Three servomotors hang on the rear end of a robot's forearm, and one plate has to carry them and close the case. Datum is the centre of the case's end face, 484 × 180 mm with 24 mm corners. It has M8 threads at ±77 mm across and at ±76 and ±222 mm up.

Each motor weighs 10 kg, with a 110 mm spigot 4 mm high and four M8 screws on 130 mm. One sits at the centre, in front of a 35 × 55 × 10 bearing that the plate must hold at the case's face. The others sit 152 mm above and below. They move 3 mm either way to tension belts, and come out with 80.1 mm pulleys on. Behind each of these lies a steel slide, 120 × 114 × 10 mm, with an 84 mm hole for the pulley, threaded for its motor and, at its outer end, for an M5 draw screw. Belt pull peaks at 490 N. 300 a year.

Flat, with pockets from both faces: I mill it from 20 mm aluminium plate. At 300 a year a casting would still need nearly all of this milling.

The thickness is a stack. At the centre, 5 mm takes the motor's spigot, 5 mm is a shoulder and 10 mm seats the bearing. At the outer motors, 10 mm is the slide's pocket and 10 mm is the web that the motor clamps against.

Each pocket is 126 × 115 mm, so the slide has 3 mm of travel either way and 1 mm of side play. The spigot recess, the pulley opening and the four screw holes are slots, each 6 mm longer than wide. The pulley opening is 84 mm wide and lets the pulley through. Draw-screw holes enter from the top and bottom edges. Eight 9 mm holes fix the plate to the case.

The part in CadQuery (millimetres):

```python
"""Motor plate. The centre of the case's end face lies at (-195, 0, -55); x points into the case, y across it and z up."""

import math
import cadquery as cq

FOREARM_DROP = 55
LEAD_IN = 0.5  # chamfer on seats and shaft ends
CLEARANCE = {5: 5.5, 8: 9}
BEARING_FIT = 0.02  # a ball bearing's seat in aluminium, which widens when warm, is so much under size; in steel it is J7

MOTOR_SPIGOT, MOTOR_PCD, MOTOR_M = 110, 130, 8

REAR_X = -215
MOTOR_PLATE_T = 20
CASE_H, CASE_W, CASE_CORNER = 484, 180, 24
MOTOR_PITCH = 152
CASE_SCREWS = [(side * 77, z) for side in (-1, 1) for z in (-222, -76, 76, 222)]
BELT_MOTORS = [(0, MOTOR_PITCH), (0, -MOTOR_PITCH)]
TAKE_UP, MOTOR_SLIDE_L, MOTOR_SLIDE_W, MOTOR_SLIDE_T, PULLEY_WAY = 3, 120, 114, 10, 84  # the motor moves so far either way
MOTOR_SLIDE_Z = MOTOR_PLATE_T - MOTOR_SLIDE_T

BOLT = MOTOR_PCD / 2 * math.cos(math.radians(45))
MOTOR_BOLTS = [(y, z) for y in (-BOLT, BOLT) for z in (-BOLT, BOLT)]


def section(depth=0):
    """The plane across the plate, so deep from its rear face: x runs across the case and y up."""
    return cq.Workplane("YZ", origin=(REAR_X + depth, 0, -FOREARM_DROP))


def slots(spots, d, start, depth):
    """Upright slots that let a round of diameter d move by the take-up either way."""
    return section(start).pushPoints(spots).slot2D(d + 2 * TAKE_UP, d, 90).extrude(depth)


def make_motor_plate():
    plate = section().rect(CASE_W, CASE_H).extrude(MOTOR_PLATE_T).edges("|X").fillet(CASE_CORNER)

    # pockets for the motor slides
    slide_pockets = (
        section(MOTOR_SLIDE_Z)
        .pushPoints(BELT_MOTORS)
        .rect(MOTOR_SLIDE_W + 1, MOTOR_SLIDE_L + 2 * TAKE_UP)
        .extrude(MOTOR_SLIDE_T)
        .edges("|X")
        .fillet(12)
    )
    plate = plate.cut(slide_pockets)

    # slots for the belt motors' spigots, pulleys and bolts
    belt_bolts = [(y, row + z) for _, row in BELT_MOTORS for y, z in MOTOR_BOLTS]
    plate = (
        plate.cut(slots(BELT_MOTORS, MOTOR_SPIGOT + 0.2, 0, 5))
        .cut(slots(BELT_MOTORS, PULLEY_WAY, 5, MOTOR_SLIDE_Z - 4))
        .cut(slots(belt_bolts, CLEARANCE[8], 0, MOTOR_SLIDE_Z + 1))
    )

    # the middle motor's spigot seat, the way through and the bearing seat
    spigot_r, way_r, bearing_r = MOTOR_SPIGOT / 2, 48 / 2, (55 - BEARING_FIT) / 2
    bore = (
        cq.Workplane("XY", origin=(REAR_X, 0, -FOREARM_DROP))
        .polyline([
            (0, 0),
            (0, spigot_r + LEAD_IN),
            (LEAD_IN, spigot_r),
            (5, spigot_r),
            (5, way_r),
            (10, way_r),
            (10, bearing_r),
            (MOTOR_PLATE_T - LEAD_IN, bearing_r),
            (MOTOR_PLATE_T, bearing_r + LEAD_IN),
            (MOTOR_PLATE_T, 0),
        ])
        .close()
        .revolve(360, (0, 0), (1, 0))
    )
    plate = plate.cut(bore)

    # case screws and the middle motor's tapped holes
    plate = plate.cut(section().pushPoints(CASE_SCREWS).circle(CLEARANCE[8] / 2).extrude(MOTOR_PLATE_T))
    plate = plate.cut(section().pushPoints(MOTOR_BOLTS).circle(MOTOR_M / 2).extrude(MOTOR_PLATE_T))

    # take-up screws, from the plate's ends into the slide pockets
    for side in (1, -1):
        end = (REAR_X + MOTOR_SLIDE_Z + MOTOR_SLIDE_T / 2, 0, side * CASE_H / 2 - FOREARM_DROP)
        plate = plate.cut(cq.Workplane("XY", origin=end).circle(CLEARANCE[5] / 2).extrude(-side * 28))
    return plate


result = make_motor_plate()
```
